A 20 kg underwater vehicle drifts against piles and pontoons at up to 0.2 m/s. On each flank, this piece must take the knock before the two vertical thrusters do. Positions in mm: x out from the vehicle's centre plane, y along it from the middle, z up from the housing's axis.

- It stands on a flat side frame at x 99. M4 screws come through from inside at y ±22, z 24 and 44.
- The thruster ducts are 97 across, with axes at x 149, y ±65, and reach from z 8 to 58. They must not be touched, and water must pass through them freely.
- No air may stay trapped when the vehicle dives.
- Sun and sea water.
- Two are needed a year.

The vehicle carries about its own mass of water along as it drifts, so 40 kg must be stopped. The knock is still small, ½ x 40 x 0.2² = 0.8 J, but it must not land on a duct. The guard therefore reaches x 218, about 20 mm beyond the ducts, and wraps each one between faceted horns. Its pockets have a 54 mm radius, so 5.5 mm stays free all round for the plastic to give.

It is printed in ASA on its top face, with the hollow side up, so the hollow needs no supports. It is 40 mm high, inside the height of the ducts, with 3 mm walls round the outer hollow. The root by the frame stays solid for the four inserts, apart from one round opening.

Turned hollow side down in use, it would hold a bubble under its top skin. An anchor-shaped slot and a 6 mm hole let that air out.

The part in CadQuery (millimetres):

```python
"""Guard. A faceted wing that shields two vertical ducts between its horns, and touches neither."""

import cadquery as cq

SIDES = (1, -1)
FRAME_X = 87
FRAME_T = 12
HALF_W = FRAME_X + FRAME_T
WALL = 3
DUCT_PAD = 50
LIFT_X = HALF_W + DUCT_PAD
LIFT_Y = 65
GUARD_TOP, GUARD_H, GUARD_POCKET, GUARD_R = 54, 40, 54, 69
GUARD_FACETS = [(GUARD_R, 8), (58, 37), (44, 46)]  # from a duct's axis to the horn's tip
GUARD_SCREW_Y, GUARD_SCREW_ZS = 22, (24, 44)
INSERT_L = {3: 5, 4: 6, 5: 8}


def insert_holes(plane, seats, m):
    return cq.Workplane(plane).pushPoints(seats).circle((m + 1) / 2).extrude(INSERT_L[m] + 2)


GUARD_SEATS = [(s * GUARD_SCREW_Y, z) for s in SIDES for z in GUARD_SCREW_ZS]


def anchor(plane, depth):
    """An anchor-shaped vent, its crown on the origin and its shank along the plane's y."""
    return (
        cq.Workplane(plane)
        .moveTo(0, 24).circle(24).extrude(-depth)
        .moveTo(0, 29).circle(25.5).cutBlind(-depth)
        .moveTo(0, 35).rect(60, 40).cutBlind(-depth)
        .polyline([(-2.5, 2), (2.5, 2), (1.5, 28), (-1.5, 28)]).close().extrude(-depth)
        .moveTo(0, 24).slot2D(28, 3).extrude(-depth)
    )


centres = [(LIFT_X, s * LIFT_Y) for s in SIDES]
half = [(HALF_W, 36), (LIFT_X, LIFT_Y), *((LIFT_X + x, LIFT_Y + y) for x, y in reversed(GUARD_FACETS))]

guard = (
    cq.Workplane("XY", origin=(0, 0, GUARD_TOP))
    .polyline([(x, -y) for x, y in half] + half[::-1]).close()
    .extrude(-GUARD_H)
    .pushPoints(centres).circle(GUARD_POCKET).cutBlind(-GUARD_H)
    .edges("|Z")
    .filter(lambda e: e.Center().x > LIFT_X and abs(e.Center().y) > LIFT_Y + 1)
    .fillet(1.5)
    .moveTo(HALF_W + 18, 0).circle(11).cutBlind(-GUARD_H)
)

# hollow from below
hollow = (
    cq.Workplane("XY", origin=(0, 0, GUARD_TOP - WALL))
    .polyline([
        (LIFT_X + 8, -30),
        (LIFT_X + GUARD_R - WALL, -LIFT_Y),
        (LIFT_X + GUARD_R - WALL, LIFT_Y),
        (LIFT_X + 8, 30),
    ]).close()
    .extrude(-GUARD_H)
    .pushPoints(centres).circle(GUARD_POCKET + WALL).cutBlind(-GUARD_H)
)

vent = anchor(cq.Plane((LIFT_X + GUARD_R - 6, 0, GUARD_TOP), (0, 1, 0), (0, 0, 1)), WALL)
eye = (
    cq.Workplane("XY", origin=(LIFT_X + GUARD_R - 40, 0, GUARD_TOP - WALL))
    .circle(6 / 2)
    .extrude(WALL)
)
inserts = insert_holes(cq.Plane.named("YZ", (HALF_W, 0, 0)), GUARD_SEATS, 4)

result = guard.cut(hollow).cut(vent).cut(eye).cut(inserts)
```
